- Covers the back of a robot hand, holds its circuit board and carries a camera that looks toward the fingers.
- Datum: wrist's tool face z = 0, z toward the fingers, x outward from the back of the hand, y across.
- Hand's metal plate: outer face x 42, 96 wide, 112 long. Four 2.9 mm tapping screws pass through cover and plate at y ±41, z 15 and 58.
- Board: 84 across, 44 along, centred at z 86, its outer face at x 52. Four 2.2 mm tapping screws at y ±38, z 68 and 104.
- Camera: 90 × 25 mm, 25 deep, its back at z 35 and centre at x 73.5. Two M3 threads at y ±22.5. Its lead enters the hand at z 44, y +22 or −22 by hand.
- Finger leads lie in loops under the cover.
- Indoors, with knocks from shelves. 100 a year.

One PA12 shell, printed from powder, holds both the board and the camera. The camera hides the two cover screws at z 58, so it is fitted after the cover and comes off first.

The shell is 104 × 116 mm, 4 mm past the metal plate at each side and at the fingertip end, and 18 mm high. With a 2 mm wall it leaves 16 mm inside. On those three sides the wall stands 2 mm clear of the plate's edge, and an open slit would let dirt in to the board and a 1.3 mm finger lead out. So the rim has a lip inside, 2 mm thick and 3 mm wide, which lies 1 mm on the plate. The board hangs from four Ø6 posts under the roof, which keeps the space next to the plate free for plugs and loops of lead.

The four main screws stand in posts that reach down to the plate, so tightening them doesn't bend the roof. The outer edges are rounded at 6 mm against knocks.

The camera bolts to a lug 5 mm thick and 64 mm wide, and clears the roof by 11 mm. A 9 mm lead hole at each side lets the same cover serve both hands.

The lug holds the camera's centre at x 83.5, 10 mm further out than the brief has it. From a lens at x 73.5, z 60, the cover's front edge would hide all that lies more than 15° below the axis. The stretched fingers stay 2 mm or more under that line: their backs, at x 35, slope down to x 33 at z 201 and x 29 at the tips, z 212. From x 83.5 the edge hides only what lies more than 24.6° below, and that line meets the fingers' backs at z 166; a lens that sees 25° down has the last 45 mm of the stretched fingers in view. The hand's designer is asked to move the camera out by these 10 mm and to make its lead as much longer.

The camera's lever on the roof is 23.5 mm instead of 13.5. So the roof under the lug is 4 mm thick from z 15 to 58, between the screw posts, which makes it four times as strong in bending as 2 mm. The added 2 mm lie inside, where they leave 14 mm, as the roof clears the wrist by only 1.5 mm when the hand is bent 90° toward its back.

CAD program (build123d, mm):

```python
"""Hand back."""

import math
from functools import cache
from build123d import *

CLEAR = {2: 2.4, 2.5: 2.9, 3: 3.4, 4: 4.5, 5: 5.5, 6: 6.6, 8: 9, 10: 11}
PALM_X = 37
PALM_T = 5
PALM_L = 112
HAND_BACK = 60
HAND_SCREWS = [(15, -41), (15, 41), (58, -41), (58, 41)]
HAND_BOARD, HAND_BOARD_S = (44, 84), 86
ADD = Mode.ADD
CUT = Mode.SUBTRACT
ALONG_X = Plane.YZ  # sketch in y, z; depth in x


def grid(xs, ys):
    return [(x, y) for x in xs for y in ys]


def both(v):
    return -v, v


def outline(corners):
    """A closed wire through corners (u, v), (u, v, radius) or (u, v, -chamfer)."""
    points, ends = [Vector(c[0], c[1]) for c in corners], []
    for k, (c, p) in enumerate(zip(corners, points)):
        a, b = (points[k - 1] - p).normalized(), (points[(k + 1) % len(points)] - p).normalized()
        r, half = c[2] if len(c) > 2 else 0, math.radians(a.get_angle(b)) / 2
        back = r / math.tan(half) if r > 0 else -r
        ends.append((p + a * back, p + (a + b).normalized() * (r / math.sin(half) - r) if r > 0 else None, p + b * back))
    edges = []
    for (start, middle, end), following in zip(ends, ends[1:] + ends[:1]):
        if middle is not None:
            edges.append(Edge.make_three_point_arc(start, middle, end))
        elif (end - start).length > 1e-6:
            edges.append(Edge.make_line(start, end))
        if (following[0] - end).length > 1e-6:
            edges.append(Edge.make_line(end, following[0]))
    return Wire(edges)


def rod(d, start, way, length):
    return Solid.make_cylinder(d / 2, length, Plane(start, z_dir=way))


def lathe(profile, plane=Plane.XY):
    """A body turned about the plane's normal from corners (radius, z)."""
    return plane * Solid.revolve(Plane.XZ * Face(outline(profile)), 360, Axis.Z)


def pad(corners, a, b, plane=Plane.XY, mode=ADD):
    """Feature: an outline extruded from a to b."""
    with BuildSketch(plane.offset(a)) as sketch:
        add(Face(outline(corners)))
    extrude(sketch.sketch, b - a, dir=plane.z_dir, mode=mode)


def block(xs, ys, zs, mode=ADD, r=0):
    """Feature: a block, its upright edges rounded."""
    pad([(xs[0], ys[0], r), (xs[1], ys[0], r), (xs[1], ys[1], r), (xs[0], ys[1], r)], *zs, mode=mode)


def boss(d, a, b, at=((0, 0),), plane=Plane.XY, mode=ADD):
    """Feature: round bosses from a to b."""
    with BuildSketch(plane.offset(a)) as sketch:
        with Locations(*at):
            Circle(d / 2)
    extrude(sketch.sketch, b - a, dir=plane.z_dir, mode=mode)


def holes(d, a, b, at=((0, 0),), plane=Plane.XY):
    boss(d, a, b, at, plane, CUT)


def screw_post(at, way, m=3, floor=3, reach=150):
    """A post that stands on the face at `at` and runs out along way, and the well and hole of its screw."""
    at, way = Vector(at), Vector(way).normalized()
    well = {2.5: 5.5, 3: 6.6, 4: 8.6, 5: 10.5}[m]
    r = CLEAR[m] / 2
    return rod(well + 3.6, at, way, reach), lathe([(0, -1), (r, -1), (r, floor), (well / 2, floor), (well / 2, reach + 1), (0, reach + 1)], Plane(at, z_dir=way))


def shell(outer, room, posts=(), cuts=()):
    """Feature: a skin less its room, with posts left standing in the room."""
    add(outer)
    add(room.cut(*(post for post, _ in posts)) if posts else room, mode=CUT)
    for tool in [*(hole for _, hole in posts), *cuts]:
        add(tool, mode=CUT)


CAMERA_SCREWS = 22.5


def hand_board_screws():
    return grid(both(HAND_BOARD[1] / 2 - 4), (HAND_BOARD_S - HAND_BOARD[0] / 2 + 4, HAND_BOARD_S + HAND_BOARD[0] / 2 - 4))


CAMERA_LEAD = 22, 44  # under the camera, as (y, z)
HAND_BOARD_X, HAND_CAMERA = PALM_X + PALM_T + 10, (HAND_BACK + 23.5, 35)  # the camera sees the fingers over the cover's front edge


@cache
def make_hand_back():
    """The back of the hand, with the camera's lug."""
    low, (x, s) = PALM_X + PALM_T, HAND_CAMERA

    def body(wall):
        with BuildPart() as solid:
            pad([(u, v, 8 - wall) for u, v in ((-52 + wall, wall), (52 - wall, wall), (52 - wall, PALM_L + 4 - wall), (-52 + wall, PALM_L + 4 - wall))], low - wall, HAND_BACK - wall, ALONG_X)
            fillet(solid.edges().group_by(Axis.X)[-1], 6 - wall)
        return solid.part
    posts = [screw_post((low, y, s), (1, 0, 0)) for s, y in HAND_SCREWS]
    posts += [(rod(6, (HAND_BOARD_X, y, z), (1, 0, 0), 20), rod(1.7, (HAND_BOARD_X, y, z), (1, 0, 0), 6.5)) for y, z in hand_board_screws()]
    with BuildPart() as cover:
        shell(body(0), body(2), posts)
        pad([(47, 2), (51, 7), (51, PALM_L + 3, 7), (-51, PALM_L + 3, 7), (-51, 7), (-47, 2), (-47, PALM_L - 1, 3), (47, PALM_L - 1, 3)], low, low + 2, ALONG_X)  # the lip that lies on the plate's edge
        block((HAND_BACK - 4, HAND_BACK - 1), both(HAND_SCREWS[-1][1] - 4), (HAND_SCREWS[0][0], HAND_SCREWS[-1][0]))  # the thicker roof under the lug, between the screw posts
        block((HAND_BACK - 1, x + 8), both(32), (s - 5, s), r=0)
        holes(CLEAR[3], s - 5, s, grid([x], both(CAMERA_SCREWS)))
        holes(9, HAND_BACK - 5, HAND_BACK, grid(both(CAMERA_LEAD[0]), CAMERA_LEAD[1:]), ALONG_X)
    return cover.part


result = make_hand_back()
```
